The squeaking head of a toy robot needs a floor that closes it, holds the squeaker and carries the neck stud. Zero is the head's underside.

The head's hole is 32 mm across and 20 mm deep, opening into the squeaker's chamber above. On top, at 20 mm, stands a bellows on the centre line. Its nozzle points down, 7.3 mm across and 4 mm long, and must be gripped. The button's skirt lands round it, between 25 and 29.2 mm diameter.

From below comes the stud's tenon, 9.9 mm across and 9.5 mm long. When worn, the head sits on a rim 22.4 mm across, 0.5 mm above the torso. The squeaker's air must get in and out even then.

A pull of 90 N on the stud must not loosen anything. We make 20,000 a year.

Air is the awkward part, since the stud blocks the straight way down. So the air turns sideways inside the plug.

The nozzle presses into a 7 mm seat, 6 mm deep, which leaves 2 mm free beneath it. From there a duct 3 mm wide and 6 mm deep runs outward, and a 2 mm vent drops from it to the underside. The vent is 12.5 mm from the centre. Its inner edge, at 11.5 mm, just clears the neck rim's 11.2 mm radius, so the air escapes into the 0.5 mm gap above the torso.

The body is turned from beech, 31.9 mm across and 20 mm long, then routed and drilled. The stud's hole is 10 mm across and 10 mm deep, leaving 4 mm of wood below the seat. A 90 N pull is 0.3 MPa on the stud's glue and far less on the plug's own.

CAD program (build123d, mm):

```python
"""Plug."""

import math
from build123d import *

GLUE = 0.1  # play of a glued dowel or moulding, taken off its diameter
LEAD = 0.5
DRILL_POINT = 118
ON_BASE = (Align.CENTER, Align.CENTER, Align.MIN)
BELOW = (Align.CENTER, Align.CENTER, Align.MAX)
STUD_TENON_D = 10
STUD_IN = 10
PLUG_D, PLUG_H, DUCT_W, DUCT_DEPTH, VENT_D, VENT_X = 32, 20, 3, 6, 2, 12.5
NOZZLE_SEAT_D = 7


def facing(origin, normal):
    return Location(Plane(origin, z_dir=normal))


UNDERSIDE = facing((0, 0, 0), (0, 0, -1))


def point_length(d):
    return d / 2 / math.tan(math.radians(DRILL_POINT / 2))


def bore(d, depth, lead=LEAD, pointed=False):
    """Cuts a blind hole down from each of the current places: flat from a Forstner bit, or pointed from a twist drill."""
    Cylinder(d / 2, depth, align=BELOW, mode=Mode.SUBTRACT)
    if lead:
        Cone(d / 2 - lead, d / 2 + lead, 2 * lead, align=BELOW, mode=Mode.SUBTRACT)
    if pointed:
        with Locations((0, 0, -depth)):
            Cone(0, d / 2, point_length(d), align=BELOW, mode=Mode.SUBTRACT)


with BuildPart() as plug:
    Cylinder((PLUG_D - GLUE) / 2, PLUG_H, align=ON_BASE, rotation=(0, 0, 180))
    chamfer(plug.edges().sort_by(Axis.Z)[-1], LEAD)
    with Locations(UNDERSIDE):
        bore(STUD_TENON_D, STUD_IN)
    with Locations((0, 0, PLUG_H)):
        bore(NOZZLE_SEAT_D, DUCT_DEPTH)
    with BuildSketch(Plane.XY.offset(PLUG_H)):
        Rectangle(PLUG_D / 2, DUCT_W, align=(Align.MIN, Align.CENTER))
    extrude(amount=-DUCT_DEPTH, mode=Mode.SUBTRACT)
    with Locations((VENT_X, 0, PLUG_H)):
        Hole(VENT_D / 2)

result = plug.part
```
